Background: in a direct-drive joint, a nut holds the inner ring of a crossed roller bearing on a hollow aluminium shaft.

Requirements, with distances from the bearing's rear face:

- Shaft thread M78 x 1, which starts at 1.5 mm, after an undercut; bearing bore 80 mm.
- The motor's end windings surround the nut from 1 mm on, with 89.6 mm inside diameter. They stand still while the nut turns.
- The motor's rotor starts at 7 mm.
- The bearing sees a 90 N m tilting moment and 400 N along the shaft.
- It is tightened from behind, before the shaft goes into the motor's housing and the rotor goes on. It must not work loose, but has to come off for a new bearing.
- The clamping face must be square to the thread.
- 100 a year.

The nut lives in a narrow ring: over the 80 mm bearing bore, under the 89.6 mm windings, and within 7 mm of length. At 87 mm diameter it runs 1.3 mm clear of the windings; at 6.5 mm thick it stays 0.5 mm off the rotor.

It is turned from 7075, which grows with heat as the aluminium shaft does. Bearing face and thread are cut in one chucking, so that the nut doesn't press the ring crooked.

The tilting moment acts like 4 × 90 / 0.078 = 4.6 kN along the thread. With the 400 N that is 5 kN. So that the ring never lifts, the nut is tightened to 6 kN, which takes about 80 N m at a friction of 0.15. It grips 5 mm of thread, about 600 mm² in shear. Even with the whole 5 kN on top, that gives 18 MPa, which is little for 7075.

A few drops of low-strength thread-locker keep the nut from working loose. A full ring of medium grade, at some 8 MPa on 1225 mm² of thread, would take 380 N m to break, and the spanner would tear the slots. Four slots, 7 mm wide and 1.5 mm deep, take a hook spanner. They leave 3 mm of metal over the thread, and unlike a hexagon they add nothing to the diameter. Their sides are parallel and their floor is flat: in a round-bottomed slot of 2.5 mm radius, 4.5 mm wide at the rim, the sides lean, so a square hook 4 mm wide goes in only 0.5 mm and slips off. 80 N m presses a slot's side, 1.36 mm high under the round rim, with about 210 MPa, which 7075 bears.

CAD program (CadQuery, mm):

```python
"""Locknut. The bearing's rear face is at z = -23; the brief's distances run from there toward -z."""

import cadquery as cq

EDGE = 0.3
BEARING_B = 16
GLAND_T = 7
BEARING_TOP = -GLAND_T
BEARING_Z = BEARING_TOP - BEARING_B
NUT_THREAD = 78
NUT_D = 87
NUT_T = 6.5
NUT_SLOT = 7
NUT_SLOT_DEEP = 1.5


def nut_slots():
    """Parallel sides and a flat floor, so that a square hook doesn't slip off."""
    return (
        cq.Workplane("XY", origin=(0, 0, BEARING_Z))
        .polarArray(NUT_D / 2, 0, 360, 4)
        .rect(2 * NUT_SLOT_DEEP, NUT_SLOT)
        .extrude(-NUT_T)
    )


nut = (
    cq.Workplane("XY", origin=(0, 0, BEARING_Z))
    .circle(NUT_D / 2)
    .extrude(-NUT_T)
    .edges("%CIRCLE")
    .chamfer(EDGE)
    .faces(">Z")
    .workplane()
    .hole(NUT_THREAD)
    .cut(nut_slots())  # for a hook spanner
)

result = nut
```
